Job: a frame inside the cabinet's rear opening, against which a removable back panel seals. The electrics behind it must stay dry when the machine is wiped.

Datum: the middle of the opening, which is 1,080 mm wide between the legs and 228 mm high between the rails. The frame is welded against the rails' inner faces, to both legs, and to the cabinet floor, whose top is at −123 mm. Four beams, 20 mm wide, come down to +114 mm at x = ±145 and ±455 mm, and the frame is welded to them too.

The panel is held by M5 screws at x = ±175 and ±524 mm, y = ±98 mm, turned from outside only. A foam seal 20 mm wide runs round, centred on the screws. Leave the largest opening that the seal allows, for hands and equipment.

Load: the squeeze of the foam, and a hand leaning on the panel. Quantity: 60 a year.

The seal decides the opening. Its inner edge lies 10 mm inside the screw lines, so the cut-out is 1,028 by 176 mm, with 4 mm corners. The foam then has flat metal under its whole width.

The outside is 1,080 mm wide, to reach both legs. It is 247 mm high: from the floor at −123 to +124 mm, which laps 10 mm behind the upper rail for the weld. Four notches, 20.4 mm wide and 10 mm deep, let the beams pass with 0.2 mm a side, which the weld to the beams closes against water.

I cut it from 1.5 mm 304 sheet by laser, in one piece, so that there is no joint across the sealing face. The eight holes are 6.4 mm, for M5 clinch nuts with closed ends. They let the screws be turned from outside, and no water can follow a thread inward. At the notches 26 mm of sheet remains above the opening.

The model, in OpenSCAD:

```openscad
// Back frame.

$fn = 96;

WIDTH = 1200;
CABINET_Z = 80;
DECK_Z = 400;
DECK_T = 2;
LEG = 60;
TOP_RAIL = 50;
BOTTOM_RAIL = 40;
RAIL_DEEP = 20;
FLOOR_Z = 110;
FLOOR_T = 1;
BAY_X = WIDTH - 2 * LEG;
FRAME_TOP = DECK_Z - DECK_T;
BAY_Z = [CABINET_Z + BOTTOM_RAIL, FRAME_TOP - TOP_RAIL];
BAY_H = BAY_Z[1] - BAY_Z[0];
BAY_MID = (BAY_Z[0] + BAY_Z[1]) / 2;
FRAME_T = 1.5;   // the sheet's thickness
FRAME_LAP = 10;  // its lap behind the upper rail
HATCH = [1028, 176, 4];  // width, height, corner radius
BACK_SEAL = [20, 4];
BACK_SKIN_SCREWS = [
    for (k = [-3, -1, 1, 3], s = [-1, 1])
        [k * (HATCH[0] + BACK_SEAL[0]) / 6, s * (HATCH[1] + BACK_SEAL[0]) / 2]
];
CLINCH_HOLE = 6.4;  // for an M5 clinch nut
SUPPORT_X = 455;
DECK_BEAM_X = [-SUPPORT_X, -145, 145, SUPPORT_X];  // the middles of the four beams

low = FLOOR_Z + FLOOR_T - BAY_MID;
high = BAY_H / 2 + FRAME_LAP;

// Round holes in the sheet.
module circles(points, d) {
    for (p = points)
        translate(p) circle(d = d);
}

module rounded_rectangle(x, y, r) {
    offset(r = r) square([x - 2 * r, y - 2 * r], center = true);
}

translate([0, 0, -FRAME_T])
linear_extrude(height = FRAME_T)
difference() {
    translate([-BAY_X / 2, low]) square([BAY_X, high - low]);

    // notches for the deck beams
    for (x = DECK_BEAM_X)
        translate([x, high]) square([RAIL_DEEP + 0.4, 2 * FRAME_LAP], center = true);

    // hatch opening
    rounded_rectangle(HATCH[0], HATCH[1], HATCH[2]);

    circles(BACK_SKIN_SCREWS, CLINCH_HOLE);
}
```
